A small driverless delivery vehicle must be towed when it breaks down. This part takes the tow hook at either end of the chassis.

- Datum: the vehicle's centre plane, and the rear faces of two upright steel box tubes, 38.1 mm square with 3 mm corners. Their inner faces are 263.9 mm apart.
- A bracket crosses 130 mm ahead of the datum. The hook comes through its window, 120 mm wide and 64 mm high; the part lies at the window's mid-height and stays behind the bracket.
- The hook is up to 25 mm thick.
- Pull: 1.0 kN steady on a 15 % ramp, 3 kN with jerks, straight ahead.
- Outdoors, with road salt.
- 400 a year.

The pull arrives midway between two posts, so a flat plate that spans them carries it in its own plane. I laser-cut it from 6.35 mm S355; no bend is needed.

The hole is 30 mm, for the 25 mm hook, and sits 98 mm ahead of the posts' rear faces. About 13 mm of metal surrounds it. The rounded nose ends some 3 mm behind the bracket. Two legs slope back to the posts and end in straight edges 28 mm long, which lie on the flat of each tube between its corner radii and are welded there.

Taken as a beam fixed at both posts, the root sees 3 kN x 264 mm / 8 = 99 N m. On 6.35 x 28 mm that is 119 MPa, a third of the yield stress. Leaving out the metal between the legs saves weight.

The model, in CadQuery:

```python
"""Tow eye. Between the posts, whose rear faces lie at y = -912; ahead is -y, x = 0 is the vehicle's centre plane, and the plate's underside is at z = 0."""

import cadquery as cq

TUBE = 38.1
RAIL_X = 151
RAIL_END = 912
RAIL_IN = RAIL_X - TUBE / 2
TOW_EYE_Y = 1010
TOW_EYE_D = 30
PLATE_THIN = 6.35


def both_sides(half):
    """The corners of a symmetric outline, from those of its right half."""
    return half + [(-x, y) for x, y in reversed(half) if x]


corners = [(0, -TOW_EYE_Y - 36), (RAIL_IN, -RAIL_END - 32), (RAIL_IN, -RAIL_END - 4), (30, 28 - TOW_EYE_Y)]

result = (
    cq.Workplane("XY")
    .polyline(both_sides(corners))
    .close()
    .extrude(PLATE_THIN)
    .edges("|Z")
    .edges(">>Y[-3]")
    .fillet(20)
    .edges("|Z")
    .edges("<Y")
    .fillet(28)
    .faces(">Z")
    .workplane(origin=(0, -TOW_EYE_Y, 0))
    .hole(TOW_EYE_D)
)
```
